Closing the gearbox that wags a toy cat's tail, this lid rests on the case's rim at height 23, with x from the crank's axis and heights from the case floor. Below it are three gear clusters on 2 mm pins at x −36.05, −24.3 and −12.8, whose gears end at 10.5, 15 and 21.5, and an output gear whose face is at 21, with a clutch 13 mm across and its spring between that face and the crank; the crank's 10.6 mm hub passes up at x 0 from height 34 to a cam at 38.5, read by a limit switch at x −11, which the lid carries on two 2 mm screws at (−16, ±3.25). At x 14 a tail lever with an arm 16 mm wide, its underside at 44.4, turns on a 4 mm pin that ends at height 65; it swings 25.4° each way, and just beyond that the lid must stop it against 1.92 N m. Case screws are at (−62, 0) and (−18, ±16.6); 20,000 a year.

Gear pins, crank and tail lever all meet this part, so one moulding should place them. PA6 suits the running bores and the blows on the stops.

A 2 mm plate covers the case, and a turret rises to height 38 over the crank, whose hub runs there in a 10.8 mm bore. Hollow posts reach down to 0.2 mm above each gear cluster and steady its pin. Two pips keep the output gear down.

The pivot pin is moulded in. It is held from height 25 to 43.6, which leaves 21.4 mm for a washer and the lever.

Two stops meet the arm 0.7° past each end of the swing, 15.7 mm from the pivot, where 1.92 N m becomes 122 N. Webs tie them to the turret up to height 37.5, so only 6.9 mm acts as a lever: 122 × 6.9 on a section of 3.1 × 7.7 mm gives about 28 MPa, against a yield near 50.

The model, in CadQuery:

```python
"""Gearbox lid. A turret over the clutch carries the crank's bearing, the tail's pivot, its two end stops and the home switch."""

import math
import cadquery as cq

WALL, DRAFT, PIN_DRAFT = 2.0, 1.0, 0.6
CLEAR = 2.9
BOSS = 5.8
THROW, CRANK_OFFSET = 6, 14  # the crank swings the tail 25 degrees each way
STAGES = [(0.5, 8, 35, 0.4, 3.5, 6), (0.5, 14, 33, 0.25, 7, 10), (0.5, 9, 37, 0.4, 11, 14.5), (0.8, 8, 24, 0.4, 15.5, 21)]
AXES = [-sum(m * (a + b) / 2 for m, a, b, *_ in STAGES[k:]) for k in range(5)]  # motor, three gear pins, crank
PIN_D, PIN_LENGTH, PIN_FEET, PIVOT_D, PIVOT_LENGTH = 2, 20, (-1, 1, 5, 7), 4, 40  # a knurl stands 0.2 proud on the pins' held ends; they are drawn plain
RUN = 0.2
END_PLAY = 0.2
CUP_SCREW_X = 15.2
CUP_SCREWS = [(AXES[0] + way * CUP_SCREW_X, 0) for way in (-1, 1)]
CASE_X, CASE_HALF, CASE_HEIGHT, CASE_CORNER = (-57.5, 17.5), 12, 23, 7
CASE_SCREWS = [CUP_SCREWS[0], (-18, 16.6), (-18, -16.6)]
TURRET_X, TURRET_HALF, DECK = (-20, 19), 10, 38
HUB_D = 10.6
HUB_Z = 34
ARM_Z = (44.4, 48)
ARM_HALF, STOP_R, STOP_SIZE, STOP_PLAY = 8, 15.7, (3.4, 8), 0.7  # the arm meets a stop 0.7 degrees past each end of the swing, before the crank's 1.4 of play is taken up
WASHER, PIVOT_FOOT = 0.8, 25
SWITCH_X = -11
SWITCH_SIZE = (6.5, 12.8, 5.8)
SWITCH_HOLES = [(1.5 - SWITCH_SIZE[0], way * 3.25) for way in (1, -1)]
SWING = math.degrees(math.asin(THROW / CRANK_OFFSET))


def tan(degrees):
    return math.tan(math.radians(degrees))


def peg(d, root, tip, draft=DRAFT, at=((0, 0),)):
    """A round boss or cored hole from height root to tip, d across at its tip."""
    height, base = abs(tip - root), cq.Vector(0, 0, min(root, tip))
    if draft:
        radii = (d / 2 + height * tan(draft), d / 2)[::1 if tip > root else -1]
        solid = cq.Solid.makeCone(*radii, height, base)
    else:
        solid = cq.Solid.makeCylinder(d / 2, height, base)
    return cq.Workplane("XY").pushPoints(list(at)).eachpoint(lambda loc: solid.moved(loc))


def bore(d, z0, z1, at=((0, 0),)):
    return peg(d, z0, z1, 0, at)


def lead_in(d, mouth, way, size=0.4, at=((0, 0),)):
    """A chamfer at the mouth of a hole that runs up (1) or down (-1) from there."""
    return peg(d - 0.2, mouth, mouth + way * (size + 0.1), 45, at)


def drafted(sketch, root, tip, draft=DRAFT):
    """The sketch, extruded from height root to tip; it narrows by the draft."""
    height = abs(tip - root)
    # the length of a tapered extrusion can run along its slope, so it is trimmed to height
    solid = (
        cq.Workplane("XY")
        .placeSketch(sketch)
        .extrude(height + 0.5, taper=draft)
        .intersect(cq.Workplane("XY").box(200, 200, height, centered=(True, True, False)))
    )
    if tip < root:
        solid = solid.mirror("XY")
    return solid.translate((0, 0, root))


def oblong(x0, x1, y0, y1, radius=0.0):
    sketch = cq.Sketch().rect(x1 - x0, y1 - y0)
    if radius:
        sketch = sketch.vertices().fillet(radius).reset()
    return sketch.moved(cq.Location(cq.Vector((x0 + x1) / 2, (y0 + y1) / 2, 0)))


def cluster_ends(stage):
    return STAGES[stage][4] - 0.3, STAGES[stage + 1][5] + 0.5


def case_outline(grow):
    return oblong(CASE_X[0] - grow, CASE_X[1] + grow, -CASE_HALF - grow, CASE_HALF + grow, CASE_CORNER + grow)


def dowel(d, length):
    return cq.Workplane("XY").circle(d / 2).extrude(length).edges("%CIRCLE").chamfer(0.3)


def make_pivot_pin():
    return dowel(PIVOT_D, PIVOT_LENGTH)


top, roof = CASE_HEIGHT + WALL, DECK - WALL
lid = (
    drafted(case_outline(WALL - 0.06), CASE_HEIGHT, top, 2)
    .union(peg(BOSS + 0.6, CASE_HEIGHT, top, 2, at=CASE_SCREWS))
    .cut(bore(CLEAR, CASE_HEIGHT, top, at=CASE_SCREWS))
    .union(drafted(oblong(*TURRET_X, -TURRET_HALF, TURRET_HALF, 6), top - 0.5, DECK))
)
for way in (1, -1):
    face = ARM_HALF - (ARM_Z[0] - CASE_HEIGHT) * tan(PIN_DRAFT)
    for near, tip in ((face, ARM_Z[1]), (1, DECK - 0.5)):  # the stop, and the web that ties it to the turret
        outline = oblong(-STOP_R - STOP_SIZE[0] / 2, STOP_SIZE[0] / 2 - STOP_R, *sorted((way * near, way * (face + STOP_SIZE[1]))))
        lid = lid.union(
            drafted(outline, CASE_HEIGHT, tip, PIN_DRAFT)
            .rotate((0, 0, 0), (0, 0, 1), -way * (SWING + STOP_PLAY))
            .translate((CRANK_OFFSET, 0, 0))
        )
lid = lid.cut(drafted(oblong(TURRET_X[0] + WALL, TURRET_X[1] - WALL, WALL - TURRET_HALF, TURRET_HALF - WALL, 4), CASE_HEIGHT - 0.5, roof))
for x in (CASE_X[0] + 12, CASE_X[1] - 10):  # tongues that locate it in the case
    for way in (1, -1):
        outline = oblong(x - 3, x + 3, *sorted((way * (CASE_HALF + 0.1), way * (CASE_HALF - 1.3))))
        lid = lid.union(drafted(outline, CASE_HEIGHT, CASE_HEIGHT - 1.5, 8))
pips = [(0, way * (TURRET_HALF - 0.6)) for way in (1, -1)]  # pips that keep the output gear down
lid = lid.union(peg(2.4, CASE_HEIGHT, STAGES[3][5] + 0.3, at=pips))
for stage in range(3):
    axis = [(AXES[stage + 1], 0)]
    ceiling = roof if AXES[stage + 1] > TURRET_X[0] else CASE_HEIGHT
    mouth = cluster_ends(stage)[1] + END_PLAY
    tip = PIN_FEET[stage] + PIN_LENGTH + END_PLAY
    lid = (
        lid.union(peg(4.4, ceiling, mouth, PIN_DRAFT, at=axis))
        .cut(peg(PIN_D + 0.1, mouth, tip, PIN_DRAFT, at=axis))
        .cut(lead_in(PIN_D + 0.1, mouth, 1, at=axis))
        .cut(peg(PIN_D, ceiling + WALL, tip + 1.4, PIN_DRAFT, at=axis))
    )
lid = (
    lid.union(peg(HUB_D + 3, roof, HUB_Z))
    .cut(bore(HUB_D + RUN, HUB_Z, DECK))
    .cut(lead_in(HUB_D + RUN, DECK, -1))
)
pivot = [(CRANK_OFFSET, 0)]
lid = (
    lid.union(peg(7.2, DECK, ARM_Z[0] - WASHER, at=pivot))
    .union(peg(8, roof, PIVOT_FOOT - 1.5, at=pivot))
    .cut(make_pivot_pin().translate((CRANK_OFFSET, 0, PIVOT_FOOT)))  # it is moulded round the pivot pin
)
switch_screws = [(SWITCH_X + x, y) for x, y in SWITCH_HOLES]
lid = (
    lid.union(peg(5, roof, DECK - 6, at=switch_screws))
    .cut(peg(1.5, DECK, DECK - 4.9, PIN_DRAFT, at=switch_screws))
)

result = lid
```
